A rocking lever in a toy hand raises the index finger by pushing on it. Design the connection between the two.

Take the lever's peg as datum. The finger's peg is 42 mm toward the back of the hand and 43 mm toward the fingertips, parallel to it. Both pegs are plastic, 4.04 mm in diameter and 2.8 mm long between a shoulder and the 6 mm flange of a screw. Both joints must turn freely through some 20 degrees without grease.

Lifting takes 6 N at most. The hard case is a child pressing the raised fingertip with 4 N, which puts 32 N of push along the connection. It must not buckle or spring off. Production is 100,000 a year.

Thirty-two newtons of push over 60 mm makes buckling the question, not strength. The pegs allow 2.8 mm, so I make a flat link 2.5 mm thick, with 0.15 mm free on each side.

It is moulded in acetal, which turns on the pegs without grease. At its narrowest the bar is 4.4 mm wide. Reckoned as hinged at both ends, it buckles at π² x 2,700 x 5.7/60² = 42 N. That is a third above the load. The screw flanges steady the ends and add something, but I don't count on it.

The holes are 4.25 mm, for 0.2 mm of play on the pegs. The eyes are 8.4 mm across at the lever and 6.8 mm at the finger. Their holes are narrower than the 6 mm screw flanges, so neither can slip over them. At the smaller eye 32 N makes only 5 MPa. From the lever's eye the bar tapers to 5.2 mm within 12 mm, then gently to the finger.

CAD program (CadQuery, mm):

```python
"""Lift link, in the hand's coordinates: the lever's peg is at y 5, z 62.

x runs from the thumb to the little finger, y from the back of the hand to the palm, z from the wrist to the fingertips."""

import math
import cadquery as cq

PLAY = 0.25  # on moulded pivots


def polar(start, length, angle):
    return (start[0] + length * math.cos(math.radians(angle)), start[1] + length * math.sin(math.radians(angle)))


def bearing(a, b):
    return math.degrees(math.atan2(b[1] - a[1], b[0] - a[0]))


PEG_D = 4
EYE_R = 3.6
LIFT_REAR, LIFT_FRONT, LIFT_X = (5, 62), (-37, 105), (-26.3, -23.8)

thickness = LIFT_X[1] - LIFT_X[0]
side = cq.Workplane("YZ", origin=(LIFT_X[0], 0, 0))


def strap(a, ra, b, rb):
    """A stretch of the link: two circles (place, radius), joined by their two tangents."""
    way, spread = bearing(a, b), math.degrees(math.acos((ra - rb) / math.dist(a, b)))
    return (
        side.moveTo(*polar(a, ra, way + spread))
        .threePointArc(polar(a, ra, way + 180), polar(a, ra, way - spread))
        .lineTo(*polar(b, rb, way - spread))
        .threePointArc(polar(b, rb, way), polar(b, rb, way + spread))
        .close()
        .extrude(thickness)
    )


knee = polar(LIFT_REAR, 12, bearing(LIFT_REAR, LIFT_FRONT))
link = (
    strap(LIFT_REAR, 4.2, knee, 2.6)
    .union(strap(knee, 2.6, LIFT_FRONT, 2.2))
    .union(side.moveTo(*LIFT_FRONT).circle(EYE_R - 0.2).extrude(thickness))
    .cut(side.pushPoints([LIFT_REAR, LIFT_FRONT]).circle((PEG_D + PLAY) / 2).extrude(thickness))
)

result = link
```
